- Housing of a tool changer gearbox on a machine's column. Holds the bearing housings in line, and 6.8 litres of oil.
- Datum: x from the change axis, y down from the motor end, z off the pad.
- Column: M16 holes at x 89 and −344, y 40 and 290; sideways alignment on site.
- Turret housing: spigot 104, flange 144 × 16 sunk, x 0, z 115, sealed at y 44 to 48.
- Worm housing: spigot 64, flange 106 sunk 7, x −258, z 55.
- Camshaft cap: spigot 84, flange 120 × 12 sunk from z 177, x −160, y 166.
- Front guide: spigot 84 on the change axis, face at y 378.
- Motor seat: M8 points 84 × 130 about x −138, z 90.
- Cam, 260 across, enters from the pad side at x −160, y 165; a screwed cover closes it and carries the camshaft's second cap, placed by 8 mm dowels at x 45, y 110 and x −300, y 265.
- Load: 500 N along the change axis, 60 N m about it.
- Hoisted; keep it light.
- 300 a year.

The housing needs bores at right angles to each other, an oil-tight inside and a way in for a 260 mm cam. I sand-cast it in grey iron: 300 a year pays for patterns, and a welded box would need many bosses fitted by hand.

With 1° of draft the walls are 11 to 24 mm thick, and the roof is 12. Where the turret's bore runs on past its boss, it leaves 10 mm of the roof and of the side wall. Another 10 mm on the roof alone would add about 0.11 m² × 0.01 m × 7,200 kg/m³ = 8 kg to hoist.

The opening toward the pad lies 27 mm inside the outline. The cam passes with 2 mm to spare, and an 18 mm land remains for the cover's screws and sealant. A boss makes the end wall 60 mm deep at the turret's bore, so its seal has a full bore to sit in.

Four feet, 26 mm thick, have 17 × 34 mm slots. The unit can shift sideways to the spindle, and 8 mm holes then take dowels. The filler is in the upper end, the drain in the lower.

The model, in CadQuery:

```python
"""Case, drawn lying on its feet: z points up here, and y, which runs down in service, lies level."""

import math
import cadquery as cq

CASE_H, CASE_RIGHT, CASE_LEFT, CASE_FAR, NOSE_Y, NOSE_LEFT = 177, 64, -319, 327, 378, -68
OUTLINE = [(CASE_RIGHT, 0), (CASE_RIGHT, NOSE_Y - 4), (NOSE_LEFT, NOSE_Y - 4), (-235, CASE_FAR), (CASE_LEFT, CASE_FAR), (CASE_LEFT, 0)]
WALLS, ROOF, DRAFT = [14, 14, 15, 15, 15, 24], 12, 1  # one wall to each side of the outline
SLOPE, FACE_STOCK = math.tan(math.radians(DRAFT)), 6
CORNER, CORNER_X, END_BEVEL = 25, -291, 1.5
FOOT_H, FOOT_OUT, FOOT_SLOT, FOOT_Y, GUSSET_H = 26, 46, (34, 17), (40, 290), 14
FOOT_SPANS = [(-FACE_STOCK, 90, 112), (CASE_FAR, 246, 206)]  # along y: square end, other end, end of the gusset
LIFT_HOLES, FILLER, SIGHT, SIDE_PORT, DRAIN = [(-296, 157), (42, 37)], (-260, 144), (153, 149), (132, 84), (40, 48)
PLUG_L, SIGHT_PLUG, BIG_PLUG, SMALL_PLUG = 10, (26.441, 1.814), (20.955, 1.814), (13.157, 1.337)  # R3/4, R1/2 and R1/4 in parallel Rp ports, drawn without their taper
COVER_Z, RIM, LAND, LAND_Z = (1, 14), 9, 27, 36  # cover let into the underside
COVER_SCREWS = [(-205, 19), (-137, 19), (-55, 19), (15, 19), *[(45, y) for y in (65, 160, 255, 345)], (-45, 355), (-130, 336.5), (-215, 313), (-292, 308), *[(-300, y) for y in (220, 135, 50)]]
COVER_DOWELS = [(45, 110), (-300, 265)]
AXIS_Z, CAM_X, CAM_Y = 115, -160, 165
WORM_X = CAM_X - 98
WORM_Z = 56
BELT_CENTRES = 124.75
MOTOR_Z = 90
BELT_ANGLE = math.degrees(math.asin((MOTOR_Z - WORM_Z) / BELT_CENTRES))
MOTOR_X = WORM_X + BELT_CENTRES * math.cos(math.radians(BELT_ANGLE))
SEAT_BOLTS = (84, 130)
LEAD_IN = 2
ECCENTRIC = 1  # turning both caps moves the camshaft 0.26 either way, and turning its housing the worm 0.14
CAP_D = 120
CAP_T = 12
CAP_SPIGOT = 84
CAP_SCREW_R = 49
CAP_SCREWS = range(0, 360, 90)
WORM_FLANGE, WORM_FLANGE_Y, WORM_SPIGOT, WORM_SCREW_R, WORM_SCREWS = 106, (-5, 7), 64, 42, range(45, 360, 90)
TURRET_FLANGE, TURRET_FLANGE_T, TURRET_SPIGOT, TURRET_SCREW_R, TURRET_SCREWS = 144, 16, 104, 64, (45, 135, 195, 255, 315)
GUIDE_SPIGOT = 84
GUIDE_SCREW_R = 52
GUIDE_SCREWS = range(7, 360, 90)
TURRET_END = 176
PITCHES = {4: 0.7, 5: 0.8, 6: 1, 8: 1.25, 10: 1.5, 12: 1.75}


def drill(body, spots, d, deep, way=-1):
    """Holes at each spot of a workplane, against its normal (way -1) or along it (way 1)."""
    return body.cut(spots.circle(d / 2).extrude(way * deep, combine=False))


def tap(body, spots, d, deep, way=-1):
    body = drill(body, spots, d, deep, way)
    return drill(body, spots, d - PITCHES[d], deep + 2 * PITCHES[d], way)


def lead_in(mouth, d, way=-1):
    """The 30 degree cone that eases an O-ring into a bore of d whose mouth is on the workplane."""
    return cq.Solid.makeCone(d / 2 + LEAD_IN * math.tan(math.radians(30)), d / 2, LEAD_IN, mouth.plane.origin, mouth.plane.zDir * way)


def circle_of(r, angles):
    """Points on a bolt circle; the angles run anticlockwise."""
    return [(r * math.cos(math.radians(a)), r * math.sin(math.radians(a))) for a in angles]


def inset(walls):
    """The case's outline with each side moved inward."""
    walls = walls if isinstance(walls, list) else [walls] * len(OUTLINE)
    sides = [(cq.Vector(*b) - cq.Vector(*a)).normalized() for a, b in zip(OUTLINE, OUTLINE[1:] + OUTLINE[:1])]
    corners = [cq.Vector(*p) + (sides[k] * walls[k - 1] - sides[k - 1] * walls[k]) * (1 / sides[k - 1].cross(sides[k]).z) for k, p in enumerate(OUTLINE)]
    return [(p.x, p.y) for p in corners]


OUTPUT = cq.Workplane("XZ", origin=(0, 0, AXIS_Z))
WORM_AXIS = cq.Workplane("XZ", origin=(WORM_X, 0, WORM_Z))
CAP = cq.Workplane("XY", origin=(CAM_X, CAM_Y, CASE_H))
SEAT = cq.Workplane("XZ", origin=(MOTOR_X, 0, MOTOR_Z))
FOOT_SIDES = [(CASE_RIGHT, 1), (CASE_LEFT, -1)]
FOOT_SLOTS = [(x + way * 25, y) for x, way in FOOT_SIDES for y in FOOT_Y]
FOOT_DOWELS = [(x + way * 30, y + (32 if y < CAM_Y else -28)) for x, way in FOOT_SIDES for y in FOOT_Y]
FOOT_JACKS = [(x + way * 35, y + (-24 if y < CAM_Y else 24)) for x, way in FOOT_SIDES for y in FOOT_Y]


def on_side(y, z):
    return cq.Workplane(cq.Plane(origin=(CASE_RIGHT - z * SLOPE, y, z), xDir=(0, 1, 0), normal=(1, 0, SLOPE)))


def case_block():
    """The outside of the casting."""
    outline = inset([0, 0, 0, 0, 0, -FACE_STOCK])
    (x1, y1), (x2, y2) = outline[2:4]
    nose_x, nose_y = NOSE_LEFT - 3, NOSE_Y + FACE_STOCK
    nose = [(CASE_RIGHT, nose_y), (nose_x, nose_y), (nose_x, y1 + (nose_x - x1) * (y2 - y1) / (x2 - x1))]
    block = cq.Workplane("XY").polyline([outline[0], *nose, *outline[3:]]).close().extrude(CASE_H, taper=DRAFT)
    block = block.cut(
        cq.Workplane("XZ", origin=(0, -10, 0))
        .polyline([(CORNER_X + 10, CASE_H + 10), (CORNER_X - 2 * CORNER, CASE_H + 10), (CORNER_X - 2 * CORNER, CASE_H - 2 * CORNER)])
        .close()
        .extrude(-NOSE_Y)
    )
    for x, way in FOOT_SIDES:
        for square, other, gusset in FOOT_SPANS:
            for high, points in ((FOOT_H, [(-8, square), (FOOT_OUT, square), (FOOT_OUT, other), (-8, other)]),
                                 (GUSSET_H, [(-8, square), (FOOT_OUT - 8, (square + other) / 2), (FOOT_OUT - 8, other), (-8, gusset)])):
                corners = [(x + way * u, y) for u, y in points[::way if square < other else -way]]
                block = block.union(cq.Workplane("XY").polyline(corners).close().extrude(high, taper=DRAFT))
    return block


def case_body():
    """The block between its two machined end faces. Their sides are cast with a small bevel, so that facing leaves no sharp edge."""
    body = case_block().intersect(cq.Workplane("XY", origin=(0, NOSE_Y / 2, 0)).box(1000, NOSE_Y, 1000))
    return body.faces("|Y").edges().filter(lambda e: 1 < e.Center().z < CASE_H - 1).chamfer(END_BEVEL)


def case_room():
    """The cored inside of the case, between the bosses of its bores and lifting holes."""
    room = (
        cq.Workplane("XY", origin=(0, 0, LAND_Z))
        .polyline(inset(WALLS))
        .close()
        .extrude(CASE_H - ROOF - LAND_Z)
        .faces(">Z")
        .edges("<X")
        .chamfer(17)
        .edges()
        .fillet(6)
    )
    room = room.union(
        cq.Workplane("XY", origin=(0, 0, COVER_Z[1]))
        .polyline(inset(LAND))
        .close()
        .extrude(LAND_Z - COVER_Z[1] + 6)
        .edges("|Z")
        .fillet(10)
    )
    for place, d, high in ((CAP, CAP_D + 10, 30), (OUTPUT, TURRET_FLANGE + 4, 60), (WORM_AXIS, WORM_FLANGE, 33),
                           *[(cq.Workplane("XZ", origin=(x, 0, z)), 36, 35) for x, z in LIFT_HOLES]):
        room = room.cut(place.circle(d / 2).extrude(-high).edges("%CIRCLE").chamfer(4))
    return room


CAP_SEAT = [(CAP_D + 0.6, CAP_T), (CAP_SPIGOT, 35)]
CAP_BORE, WORM_BORE = CAP.center(0, ECCENTRIC), WORM_AXIS.center(0, -ECCENTRIC)
CASE_SEATS = [(CAP_BORE, CAP_SEAT), (WORM_BORE, [(WORM_FLANGE + 0.6, WORM_FLANGE_Y[1]), (WORM_SPIGOT, 40)]),
              (OUTPUT, [(TURRET_FLANGE + 0.6, TURRET_FLANGE_T), (TURRET_SPIGOT, TURRET_END + 2), (GUIDE_SPIGOT, NOSE_Y)])]  # the turret's bore runs on past the rollers that the turret carries; they sweep 96 across, so it clears them by 4
GUIDE_END = cq.Workplane("XZ", origin=(0, NOSE_Y, AXIS_Z))
COVER_SEAT = cq.Workplane("XY", origin=(0, 0, COVER_Z[1]))
CAP_TAPS = CAP_BORE.workplane(offset=-CAP_T).pushPoints(circle_of(CAP_SCREW_R, CAP_SCREWS))
WORM_TAPS = WORM_BORE.workplane(offset=-WORM_FLANGE_Y[1]).pushPoints(circle_of(WORM_SCREW_R, WORM_SCREWS))
TURRET_TAPS = OUTPUT.workplane(offset=-TURRET_FLANGE_T).pushPoints(circle_of(TURRET_SCREW_R, TURRET_SCREWS))
GUIDE_TAPS = GUIDE_END.pushPoints(circle_of(GUIDE_SCREW_R, GUIDE_SCREWS))
COVER_TAPS = COVER_SEAT.pushPoints(COVER_SCREWS)
SEAT_TAPS = SEAT.rarray(*SEAT_BOLTS, 2, 2)
CASE_TAPS = [(6, 12.5, CAP_TAPS, -1), (8, 14, COVER_TAPS, 1), (8, 15, WORM_TAPS, -1), (6, 13, TURRET_TAPS, -1), (6, 12, GUIDE_TAPS, 1), (8, 16, SEAT_TAPS, -1),
             (12, 23, cq.Workplane("XZ").pushPoints(LIFT_HOLES), -1)]  # M12 for DIN 580 eye bolts
PORTS = [(BIG_PLUG, cq.Workplane("XZ", origin=(FILLER[0], 0, FILLER[1]))), (SMALL_PLUG, on_side(*SIDE_PORT)),
         (SMALL_PLUG, cq.Workplane("ZX", origin=(DRAIN[0], NOSE_Y, DRAIN[1]))),
         (SIGHT_PLUG, on_side(*SIGHT))]  # filler, spare port, drain, and the sight glass, whose middle is the oil's level

case = case_body().cut(case_room())
case = case.cut(cq.Workplane("XY").polyline(inset(RIM)).close().extrude(COVER_Z[1]).edges("|Z").fillet(12))
for place, seats in CASE_SEATS:
    for d, deep in seats:
        case = drill(case, place, d, deep)
    case = case.cut(lead_in(place.workplane(offset=-seats[0][1]), seats[1][0]))
case = case.cut(lead_in(GUIDE_END, GUIDE_SPIGOT, 1))
for d, deep, spots, way in CASE_TAPS:
    case = tap(case, spots, d, deep, way)
case = drill(case, COVER_SEAT.pushPoints(COVER_DOWELS), 8, 12, 1)
for (d, pitch), place in PORTS:
    case = drill(case, place, d, PLUG_L + 6)
    case = drill(case, place, d - pitch, 26)
case = case.cut(
    cq.Workplane("XY")
    .pushPoints(FOOT_SLOTS)
    .slot2D(*FOOT_SLOT)
    .pushPoints(FOOT_DOWELS)
    .circle(4)
    .pushPoints(FOOT_JACKS)
    .circle(5)
    .extrude(FOOT_H)
)

result = case
```
